Needed: the shaft of a 60 mm hybrid stepper motor, 12,000 a year. Positions are along the axis from the mounting face, plus toward the output.

- Output: 10 h7 to +24, with a flat 20 mm long, 9.5 mm across. Runout within 0.05 mm in the motor.
- Ball bearings, bore 10, width 8, inner rings 15.1 mm outside: from -2.5 to -10.5 and from -64.5 to -72.5.
- Rotor: -12.5 to -62.5, bore 12.5, with a tab 2.97 mm wide that reaches in to 5.5 mm from the axis. It contains axially magnetised rings between steel cores, which the shaft must not short.
- Resolver rotor: -80.5 to -84.5, bore 9. Brake hub: -86.3 to -94.3, bore 8. Both have a flat 3.53 mm from the axis.
- Flats and tab are on the same side.
- Loads: 167 N radially at +14, 2 N m.
- Rotor and resolver rotor are bonded on.

A carbon steel shaft would bridge the magnets, so this one is non-magnetic stainless 303, turned from bar and ground between centres. Grinding all seats from the same centres keeps runout low.

The only collar, 14 mm across and 2 mm long, stands between the front bearing and the rotor and stops both. Behind it the diameters only fall: 12.47, 10.01, 8.97 and 7.97 mm. So every piece behind the collar slides on from the rear and meets its own shoulder. The journals are 0.01 mm over size for a press fit; the other seats have 0.03 mm of play.

Each shoulder has a relief 0.8 mm wide and 0.2 mm deep. The one at the front bearing's rear end is the most stressed section: about 3,200 N mm on 9.6 mm gives 37 MPa in bending. The 2 N m add 12 MPa of shear, which makes 42 MPa together (von Mises) and is low for this steel.

The keyway is 3 mm wide with its floor at 5.4 mm, and one flat at 3.5 mm serves resolver and hub.

CAD program (build123d, mm):

```python
"""Shaft."""

from functools import cache
from math import radians, tan
from build123d import *

SHEET, STATOR_SHEETS = 0.5, 110
FRONT_L = 10
STACK_L = SHEET * STATOR_SHEETS
REAR_L = 21
Z_STACK = -FRONT_L
Z_REAR = Z_STACK - STACK_L
Z_PLATE = Z_REAR - REAR_L
LEAD_IN = 0.3
RESOLVER_DEPTH = 5.5
UNDERCUT_W, UNDERCUT = 0.8, 0.2
Z_RESOLVER = Z_PLATE + RESOLVER_DEPTH
ROTOR_BORE = 12.5
CORE_SHEETS = 22
KEY_W = 3
KEY_FLOOR = 5.4
MAGNET_T = 2
SENSOR_BORE = 9
CORE_L = CORE_SHEETS * SHEET
ROTOR_L = 4 * CORE_L + 3 * MAGNET_T
Z_ROTOR = Z_STACK - (STACK_L - ROTOR_L) / 2
STOP_D, STOP_L = 14, 2  # collar on the shaft, between the front bearing and the rotor; the rotor's seat runs on as far behind it
BEARING_BORE = 10
BEARING_W = 8
Z_FRONT_BEARING = Z_ROTOR + STOP_L + BEARING_W
Z_REAR_BEARING = Z_ROTOR - ROTOR_L - STOP_L
HUB_BORE, HUB_L = 8, 8
Z_HUB = Z_PLATE - 0.3
SHAFT_D, SHAFT_OUT, SHAFT_CHAMFER, BOND_PLAY = 10, 24, 0.4, 0.03
CENTRE_D, CENTRE_ANGLE = 3, 60
FLAT_L = 20
FLAT_Y = 4.5
REAR_FLAT_Y = 3.5
Z_SHAFT_END = Z_HUB - HUB_L
JOURNAL_D = BEARING_BORE + 0.01


def rounded(corners):
    """A closed outline through corners (x, y) or (x, y, radius)."""
    with BuildSketch() as sketch:
        with BuildLine():
            FilletPolyline([c[:2] for c in corners], radius=[c[2] if len(c) > 2 else 0 for c in corners], close=True)
        make_face()
    return sketch.sketch


def profile(corners):
    """A half section (radius, z), to be revolved about z."""
    return Plane.XZ * rounded(corners)


def level(z, sketch):
    return Plane.XY.offset(z) * sketch


def box_corners(x0, x1, y0, y1, radius=0.0):
    return [(x0, y0, radius), (x1, y0, radius), (x1, y1, radius), (x0, y1, radius)]


def shaft_steps():
    """From the output to the rear end, with the collar between the second and the third: (diameter, z of its shoulder, z of its end)."""
    return [(SHAFT_D, Z_FRONT_BEARING, SHAFT_OUT), (JOURNAL_D, Z_ROTOR + STOP_L, Z_FRONT_BEARING), (ROTOR_BORE - BOND_PLAY, Z_ROTOR, Z_REAR_BEARING),
            (JOURNAL_D, Z_REAR_BEARING, Z_RESOLVER), (SENSOR_BORE - BOND_PLAY, Z_RESOLVER, Z_HUB), (HUB_BORE - BOND_PLAY, Z_HUB, Z_SHAFT_END)]


@cache
def make_shaft():
    """z = 0 lies in the mounting face. Both bearings, both rotors and the hub each stop on a shoulder of their own."""
    output, journal, *rear = shaft_steps()
    centre = CENTRE_D / 2 / tan(radians(CENTRE_ANGLE / 2))
    half = [(0, SHAFT_OUT - centre), (CENTRE_D / 2, SHAFT_OUT), (SHAFT_D / 2 - SHAFT_CHAMFER, SHAFT_OUT)]
    for d, shoulder, end in (output, journal):  # each step has a relief at its shoulder
        half += [(d / 2, min(end, SHAFT_OUT - SHAFT_CHAMFER)), (d / 2, shoulder + UNDERCUT_W), (d / 2 - UNDERCUT, shoulder + UNDERCUT_W), (d / 2 - UNDERCUT, shoulder)]
    half += [(STOP_D / 2, Z_ROTOR + STOP_L), (STOP_D / 2, Z_ROTOR)]
    for d, shoulder, end in rear:
        half += [(d / 2 - UNDERCUT, shoulder), (d / 2 - UNDERCUT, shoulder - UNDERCUT_W), (d / 2, shoulder - UNDERCUT_W), (d / 2, end + LEAD_IN), (d / 2 - UNDERCUT, end)]
    with BuildPart() as part:
        revolve(profile([*half, (CENTRE_D / 2, Z_SHAFT_END), (0, Z_SHAFT_END + centre)]), Axis.Z)
        # output flat, keyway for the rotor's cores, and flat for resolver and hub
        for floor, width, z0, z1 in ((FLAT_Y, SHAFT_D, SHAFT_OUT - FLAT_L, SHAFT_OUT), (KEY_FLOOR, KEY_W, Z_REAR_BEARING, Z_ROTOR + STOP_L), (REAR_FLAT_Y, SHAFT_D, Z_SHAFT_END, Z_RESOLVER)):
            extrude(level(z0, rounded(box_corners(-width / 2, width / 2, floor, STOP_D))), z1 - z0, mode=Mode.SUBTRACT)
    return part.part


result = make_shaft()
```
